One cap closes the rear of a gripper's travelling body. It keeps a gland in its seat and dust out of the guides.

The lower part of the body's end face is 44 x 20 mm with its two lower corners bevelled 2 mm. From its middle and underside, 6 mm rods come through at y 0, z 10 and at y ±16, z 7. The middle one runs in an 18 mm gland, flush with the face, which air pushes out with 158 N. Each outer one needs a 9 x 2.5 mm wiper, held against the flush end of its bush. M2.5 threads wait at y ±9.5, z 3.5 and y ±11, z 12.5. Above, a 24 mm wide part of the body has its own cap, which starts at z 20.1.

On every return the cap lands on two 12 mm polyurethane buffers around the outer rods, with 121 N in total. With the body home, the buffers' faces are 3.5 mm behind the body, and that sets the stop. Nothing else may touch first. At the far end of the stroke the air behind the gland is vented, and a buffer on the piston lands on the gland instead, pushing it out with 141 N. Please plan for 1,000 a year.

The buffers settle the thickness at 3.5 mm, and that is enough for everything else. A wiper seat 9 mm across and 2.5 mm deep, cut from the body's side, leaves a 1 mm lip around a 7 mm hole, so the wiper can't follow its rod out. The middle hole is also 7 mm. It clears the rod by 0.5 mm all round and covers the gland, which needs no fixing of its own.

Four M2.5 countersunk screws share the gland's 158 N, about 40 N each. The piston's landing gives them 35 N each; even if the blow trebles that to 106 N, a screw's 3.39 mm² carries only 31 MPa. Their heads lie flush, so the buffers are the first thing to touch. The countersinks are 1.5 mm deep and leave 2 mm of plate under them.

It is milled from 6061-T6 and anodised. The outline follows the lower part of the body's end face, bevels included, and its edges are broken by 0.25 mm. The next cap is only 0.1 mm above, so the top edge may not stand over z 20.

CAD program (FreeCAD, mm):

```python
"""Rear cap. The brief's y and z are x and y here; z runs from the body's face, at 0, to the buffers."""

import FreeCAD as App
import Part
from FreeCAD import Vector
from math import radians, tan

EDGE = 0.25  # broken edges
LEAD = 0.3  # lead-in of rod holes and wiper seats
CLEARANCE = {2.5: 2.7, 3: 3.2}  # ISO 273, fine
BODY_W = 44
DECK_H = 20
CORNER = 0.4
KEEL_BEVEL = 2  # the two lower edges
LIFT_Z = DECK_H / 2
CAP_T = 3.5
CAP_SCREW = 2.5
CAP_SINK_D = 5.7
LIFT_CAP_SCREWS = [(side * y, z) for side in (-1, 1) for y, z in ((9.5, 3.5), (11, 12.5))]
ROD_HOLE_D = 7
WIPER_D, WIPER_T = 9, 2.5
GUIDE_PITCH, GUIDE_Z = 32, 7
GUIDES = [(side * GUIDE_PITCH / 2, GUIDE_Z) for side in (-1, 1)]


def facing_back(z):
    return App.Placement(Vector(0, 0, z), App.Rotation())


def facing_front(z):
    """A face that looks toward the body, with y still upward."""
    return App.Placement(Vector(0, 0, z), App.Rotation(Vector(0, 1, 0), 180))


def seat(d, depth, lead=LEAD, angle=90):
    """A flat-bottomed hole with a lead-in."""
    h = lead / tan(radians(angle / 2))
    hole = Part.makeCylinder(d / 2, depth, Vector(0, 0, -depth))
    return hole.fuse(Part.makeCone(d / 2, d / 2 + lead, h, Vector(0, 0, -h)))


def countersunk(d, sink_d, depth, angle=90):
    """A screw hole with a countersink."""
    h = sink_d / 2 / tan(radians(angle / 2))
    hole = Part.makeCylinder(d / 2, depth, Vector(0, 0, -depth))
    return hole.fuse(Part.makeCone(0, sink_d / 2, h, Vector(0, 0, -h)))


def placed(tool, face, points):
    return [tool.translated(Vector(x, y, 0)).transformed(face.toMatrix()) for x, y in points]


def clipped(width, low, high, clip_low, clip_high):
    """A rectangle from low to high whose lower and upper corners are clipped."""
    w = width / 2
    points = [
        Vector(-w + clip_low, low, 0),
        Vector(w - clip_low, low, 0),
        Vector(w, low + clip_low, 0),
        Vector(w, high - clip_high, 0),
        Vector(w - clip_high, high, 0),
        Vector(-w + clip_high, high, 0),
        Vector(-w, high - clip_high, 0),
        Vector(-w, low + clip_low, 0),
    ]
    return Part.Face(Part.makePolygon(points + points[:1]))


def wide_section():
    return clipped(BODY_W, 0, DECK_H, KEEL_BEVEL, CORNER)


def end_edges(part):
    middle = part.BoundBox.Center.z
    return [e for e in part.Edges if abs(e.CenterOfMass.z - middle) > 0.1]


cap = wide_section().extrude(Vector(0, 0, CAP_T))
cap = cap.makeChamfer(EDGE, end_edges(cap))

screw_hole = countersunk(CLEARANCE[CAP_SCREW], CAP_SINK_D, CAP_T)
holes = placed(screw_hole, facing_back(CAP_T), LIFT_CAP_SCREWS)
holes += placed(seat(ROD_HOLE_D, CAP_T), facing_back(CAP_T), GUIDES + [(0, LIFT_Z)])
holes += placed(seat(WIPER_D, WIPER_T), facing_front(0), GUIDES)
for hole in holes:
    cap = cap.cut(hole)

result = cap.removeSplitter()
Part.show(result)
```
